This piece closes the shaft end of a 60 mm square servo motor, bolts it to the machine and holds the front bearing. Datum: middle of the mounting face, z toward the shaft tip.

- Machine: pilot 50 h7, 3 mm high; four M5 cap screws on a 70 mm circle, on the diagonals, with 8.5 mm heads bearing on the back of this piece.
- Bearing 15 × 35 × 11, front face at z = 1.5. It brings 324 N radially and 179 N forward, and must not creep or move back.
- A press sleeve must reach its inner ring, 21.4 mm outside, from the front.
- Motor frame: front face at z = −10, bore 54 mm; an O-ring seals on the flange just outside the bore.
- Four M3 screws from behind, on a 63.5 mm circle, 13.5° counter-clockwise from the M5 holes; their ends reach z = −2.5.
- Dust and water jets (IP65), except at the shaft's opening; 40,000 a year.

The pilot, bearing seat and rear spigot must share one axis, while the rest only needs to be light and stiff. At 40,000 a year that suits a die casting in A380, turned at the fits.

The bearing seat is 35.02 mm, which leaves a film for bonding the outer ring. A 1.5 mm lip takes the forward push: 179 N over 2π × 17.5 × 1.5 mm is about 1 MPa. A circlip groove behind the bearing backs up the bond. The 26 mm opening lets the press sleeve through.

The plate is 6 mm thick at the M5 screws; behind it the corners are fluted for the heads. The M3 threads get 7.5 mm of engagement. The 53.97 mm spigot centres the frame.

Drafted pockets between four 2.5 mm ribs, and small cores in the free ridges, take out thick metal that would otherwise shrink into pores. They stop 2.8 mm behind the mounting face, so no water path opens.

The model, in build123d:

```python
"""Front flange. Origin: the middle of the mounting face."""

from functools import cache
from math import copysign, cos, radians, sin, tan
from build123d import *

FACE_Z = 120  # mounting face; this and the next are heights above the motor's rear end, and only their difference is used
FRAME_FRONT_Z = 110
SIDE = 60
FLUTE_R = 4.5
RIDGE_R = 3
DRAFT = 1
CORE_DRAFT = 3
LEAD_IN = 0.3
TIE_R, TIE_ANGLE = 31.75, 58.5
TIE_D = 3
SPIGOT_PLAY = 0.03
EDGE_BREAK = 0.2
PLATE_T, CORNER_R = 6, 4
MOUNT_PCD, MOUNT_HOLE_D = 70, 5.5
PILOT_D, PILOT_H, PILOT_CHAMFER = 50, 3, 0.4
OPENING_D, LIP_T = 26, 1.5
FRONT_SPIGOT_D, FRONT_SPIGOT_H = 54, 2.5
FLANGE_POCKET_R, FLANGE_WEB, FLANGE_RIBS, FLANGE_RIB_W, RIDGE_CORE_D = (21, 25.6), 2.8, 4, 2.5, 3.4
CIRCLIP_GROOVE_D = 37
CIRCLIP_GROOVE_W = 1.6
FLANGE_L = FACE_Z - FRAME_FRONT_Z
FRONT_BEARING = (15, 35, 11, 21.4)  # 6202 ZZ
BEARING_GLUE_GAP = 0.02  # the front bearing's outer ring is bonded against the lip
COVER_SCREW_ANGLE = 90 - TIE_ANGLE
STANDING = (Align.CENTER, Align.CENTER, Align.MIN)
HANGING = (Align.CENTER, Align.CENTER, Align.MAX)


def polar(radius, angle):
    return radius * cos(radians(angle)), radius * sin(radians(angle))


def circle_of(radius, count, start=0):
    return [polar(radius, start + k * 360 / count) for k in range(count)]


def slope(angle):
    return tan(radians(angle))


TIE_HOLES = circle_of(TIE_R, 4, TIE_ANGLE)
MOUNT_HOLES = circle_of(MOUNT_PCD / 2, 4, 45)
COVER_HOLES = circle_of(TIE_R, 4, COVER_SCREW_ANGLE)
FLUTE_AT = MOUNT_HOLES[0][0] - FLUTE_R


def fluted_corners(inset=0):
    """Corners of the body's section as (x, y, radius), counter-clockwise."""
    flat, flute = SIDE / 2 - inset, FLUTE_AT - inset
    quarter = [(flat, flute, RIDGE_R - inset), (flute, flute, FLUTE_R + inset), (flute, flat, RIDGE_R - inset)]
    return [(*(x * c - y * s, x * s + y * c), r) for c, s in ((1, 0), (0, 1), (-1, 0), (0, -1)) for x, y, r in quarter]


def rounded(corners):
    """A polygon through corners (x, y) or (x, y, radius)."""
    with BuildSketch() as outline:
        Polygon(*[corner[:2] for corner in corners], align=None)
        for x, y, radius in (corner for corner in corners if len(corner) == 3):
            fillet(outline.vertices().sort_by_distance((x, y, 0))[0], radius)
    return outline.sketch


def oblong(width, height, radius):
    with BuildSketch() as outline:
        RectangleRounded(width, height, radius)
    return outline.sketch


def discs(centres, diameter):
    with BuildSketch() as outline:
        with Locations(*centres):
            Circle(diameter / 2)
    return outline.sketch


@cache
def fluted(inset=0):
    return rounded(fluted_corners(inset))


def turned(corners):
    """Half a section through corners (radius, z), to revolve about Z."""
    return Plane.XZ * rounded(corners)


def drafted(outline, height, angle):
    """A prism along z that narrows away from its outline by the draft angle."""
    base = Plane(outline.faces()[0].center(), z_dir=(0, 0, copysign(1, height)))
    prisms = [Solid.extrude(face, (0, 0, height)) for face in outline.faces()]
    return [prism.draft(prism.faces().filter_by(Axis.Z, reverse=True), base, angle) for prism in prisms]


def sectors(radii, bars, corner_r):
    """A ring that radial bars (angle, width) divide into pockets."""
    with BuildSketch() as pockets:
        Circle(radii[1])
        Circle(radii[0], mode=Mode.SUBTRACT)
        for angle, width in bars:
            Rectangle(SIDE, width, rotation=angle, align=(Align.MIN, Align.CENTER), mode=Mode.SUBTRACT)
        fillet(pockets.vertices(), corner_r)
    return pockets.sketch


def cored(outline, depth, floor_r, angle=CORE_DRAFT):
    """Drafted pockets above an outline, with rounded floors."""
    return [pocket.fillet(floor_r, pocket.edges().group_by(Axis.Z)[-1]) for pocket in drafted(outline, depth, angle)]


def flange_pockets():
    """Cored pockets round the bearing boss and in the free ridges."""
    end = -FLANGE_L - FRONT_SPIGOT_H
    ribs = [(k * 360 / FLANGE_RIBS + 45, FLANGE_RIB_W) for k in range(FLANGE_RIBS)]
    return [*cored(Pos(0, 0, end) * sectors(FLANGE_POCKET_R, ribs, 1.6), -end - FLANGE_WEB, 0.8), *cored(Pos(0, 0, end) * discs(COVER_HOLES, RIDGE_CORE_D), -end - FLANGE_WEB, 0.6)]


seat_r, seat_top = (FRONT_BEARING[1] + BEARING_GLUE_GAP) / 2, PILOT_H - LIP_T
groove_top, end = seat_top - FRONT_BEARING[2], -FLANGE_L - FRONT_SPIGOT_H
with BuildPart() as flange:
    add(drafted(oblong(SIDE, SIDE, CORNER_R), -PLATE_T, DRAFT))
    chamfer(flange.edges().group_by(Axis.Z)[-1], EDGE_BREAK)
    add(drafted(Pos(0, 0, -PLATE_T) * fluted(PLATE_T * slope(DRAFT)), PLATE_T - FLANGE_L, DRAFT))
    Cylinder(PILOT_D / 2, PILOT_H, align=STANDING)
    chamfer(flange.edges().sort_by(Axis.Z)[-1], PILOT_CHAMFER)
    with Locations((0, 0, -FLANGE_L)):
        Cylinder((FRONT_SPIGOT_D - SPIGOT_PLAY) / 2, FRONT_SPIGOT_H, align=HANGING)
    chamfer(flange.edges().sort_by(Axis.Z)[0], LEAD_IN)
    add(flange_pockets(), mode=Mode.SUBTRACT)
    # Opening, bearing seat and circlip groove
    bore = [(0, PILOT_H), (OPENING_D / 2, PILOT_H), (OPENING_D / 2, seat_top), (seat_r, seat_top), (seat_r, groove_top),
            (CIRCLIP_GROOVE_D / 2, groove_top), (CIRCLIP_GROOVE_D / 2, groove_top - CIRCLIP_GROOVE_W), (seat_r, groove_top - CIRCLIP_GROOVE_W),
            (seat_r, end + LEAD_IN), (seat_r + LEAD_IN, end), (0, end)]
    revolve(turned(bore), Axis.Z, mode=Mode.SUBTRACT)
    for centres, d in ((MOUNT_HOLES, MOUNT_HOLE_D), (TIE_HOLES, TIE_D)):
        with Locations(*centres):
            CounterSinkHole(d / 2, d / 2 + EDGE_BREAK, counter_sink_angle=90)

result = flange.part
```
